Two chain tracks rise between the rollers of a table to pick up boxes. Under them stand two guided air cylinders, and each needs a piece that ties it to both tracks.

Measured from the cylinder's top plate when down, and from its centre:
- The plate is 60 mm wide and 150 mm long, with two M8 threads 12 mm deep and 62 mm apart along its length.
- The tracks are steel beams 20 mm wide. They cross at right angles, 104 mm to either side, and are welded on top of your piece.
- The rollers' undersides are 41 mm up. They are 50 mm in diameter and 62 mm apart, but 84 mm apart where a track rises between them, with one straight above the cylinder's centre and parallel to the tracks.
- The cylinder lifts 25 mm.

Each cylinder pushes with 1,175 N, shared by the two tracks. Painted; sixty a year.

Raised, the cylinder's plate is only 16 mm below the rollers, so the piece must be flat. I take 60 × 12 mm S235 bar, which leaves 4 mm under the rollers and has the same width as the plate. It is sawn to 228 mm and ends flush with the outer faces of both beams.

The plate supports it out to 75 mm and the beams sit at 104 mm, so each side overhangs 29 mm. With 588 N there, that is 17 N m on 60 × 12² / 6 = 1,440 mm³, or 12 MPa.

Two 9 mm holes, 62 mm apart, take M8 bolts from above. Their heads are 5.3 mm high and would be too tall for the 4 mm gap. But the holes lie 31 mm from the middle roller, halfway to the next one, so the heads rise into the space between rollers. No counterbore is needed.

CAD program (CadQuery, mm):

```python
"""Lift bar."""

import cadquery as cq

CLEAR = {3: 3.4, 4: 4.5, 5: 5.5, 6: 6.6, 8: 9, 10: 11, 12: 13.5, 16: 17.5}  # clearance holes, ISO 273
ROLLER_PITCH = 62
ROLLER_GAP = 84
ROLLERS = 18
ROLLER_Y = [549 - ROLLER_PITCH * i - (ROLLER_GAP - ROLLER_PITCH) * ((i > 1) + (i > 4)) for i in range(ROLLERS)]
STRAND_Y = (ROLLER_Y[1] - ROLLER_GAP / 2, ROLLER_Y[4] - ROLLER_GAP / 2)
STRAND = (20, 50)
LIFT_BAR = (60, 12)


def either(size):
    return (-size / 2, size / 2)


BAR_SCREWS = [(0, y) for y in either(ROLLER_PITCH)]  # their heads rise between the rollers

wide, t = LIFT_BAR
result = (
    cq.Workplane("XY")
    .box(wide, STRAND_Y[0] - STRAND_Y[1] + STRAND[0], t, centered=(True, True, False))
    .faces(">Z")
    .workplane()
    .pushPoints(BAR_SCREWS)
    .hole(CLEAR[8])
)
```
